In a robot's wrist the head swings about an iron spigot, and a lip seal in the head must run on something harder than the casting. Measure from the spigot's shoulder.

- Spigot: 45.04 mm across, from 0 to 11 mm. A ball bearing's inner ring begins at 12 mm.
- Lip seal 52 × 68 × 8, between 2.5 and 10.5 mm, with its lip at 8.5 mm. It is pushed on from the bearing's end, together with the head.
- Swing of ±123° at up to 250°/s, so about 0.11 m/s at the lip.
- Oil on one side, hosed water and foundry dust on the other.
- No leak is allowed between the part and the spigot, and it may not creep round.
- 300 a year.

Dust under a lip soon cuts a groove in soft iron, so the land is a separate ring of 42CrMo4, hardened and plunge-ground. Plunge grinding leaves no spiral that could pump oil past the lip as it swings.

The ring is turned from tube: 52 mm outside for the seal, 45 inside, 11 mm long. It ends 1 mm before the bearing. The 0.04 mm press holds it against creep. Even if the ring took all the stretch, that is 210,000 × 0.04 / 45 = 187 MPa, which hardened steel bears easily. The press alone doesn't surely stop a leak, for the spigot's turning marks can leave a fine spiral open under the ring. So the spigot is coated with sealant before the ring is pressed on, and what squeezes out is wiped off the land.

At the bearing's end the outside tapers by 0.8 mm over the last 1.8 mm, so the lip rides up without turning over. The taper starts at 9.2 mm, past the lip's track.

CAD program (build123d, mm):

```python
"""Seal ring."""

import math
from functools import cache
from build123d import *

CENTRE_Y = -50
SEAL_RING_Y = -61


def spot(axis, uv, level):
    """The point of a sketch across that axis: x has (y, z), y has (x, z), z has (x, y)."""
    u, v = uv
    return Vector({"x": (level, u, v), "y": (u, level, v), "z": (u, v, level)}[axis])


def outline(points):
    """A face from corners (u, v) or (u, v, radius)."""
    ends, edges = [], []
    for k, p in enumerate(points):
        here, before, after = (Vector(q[0], q[1]) for q in (p, points[k - 1], points[(k + 1) % len(points)]))
        if len(p) < 3 or not p[2]:
            ends.append((here, None, here))
            continue
        a, b = (before - here).normalized(), (after - here).normalized()
        half = math.acos(a.dot(b)) / 2
        run = p[2] / math.tan(half)
        ends.append((here + a * run, here + (a + b).normalized() * (p[2] / math.sin(half) - p[2]), here + b * run))
    for (start, middle, end), following in zip(ends, ends[1:] + ends[:1]):
        if middle:
            edges.append(Edge.make_three_point_arc(start, middle, end))
        if (following[0] - end).length > 1e-6:
            edges.append(Edge.make_line(end, following[0]))
    return Face(Wire(edges))


def revolved(axis, profile, at=(0, 0)):
    """A profile of (radius, level) turned about the axis."""
    origin, way = spot(axis, at, 0), spot(axis, (0, 0), 1)
    radial = spot(axis, (0, -1), 0) if axis != "z" else Vector(-1, 0, 0)
    return Solid.revolve(Plane(origin, radial, radial.cross(way)).location * outline(profile), 360, Axis(origin, way))


def turned(axis, profile, at=(0, 0), mode=Mode.ADD):
    add(revolved(axis, profile, at), mode=mode)


SEAL_RING_W = CENTRE_Y - SEAL_RING_Y
SEAL_RING_OUTSIDE = [(25.7, 0), (26, 0.3), (26, SEAL_RING_W - 1.8), (25.2, SEAL_RING_W)]
SEAL_RING_INSIDE = [(23, 0), (22.5, 0.5), (22.5, SEAL_RING_W - 0.3), (22.8, SEAL_RING_W)]


@cache
def make_seal_ring():
    """The hardened and plunge-ground land for the lip seal of axis 5, with a lead-in"""
    with BuildPart() as ring:
        turned("z", SEAL_RING_OUTSIDE + SEAL_RING_INSIDE[::-1])
    return ring.part


result = make_seal_ring()
```
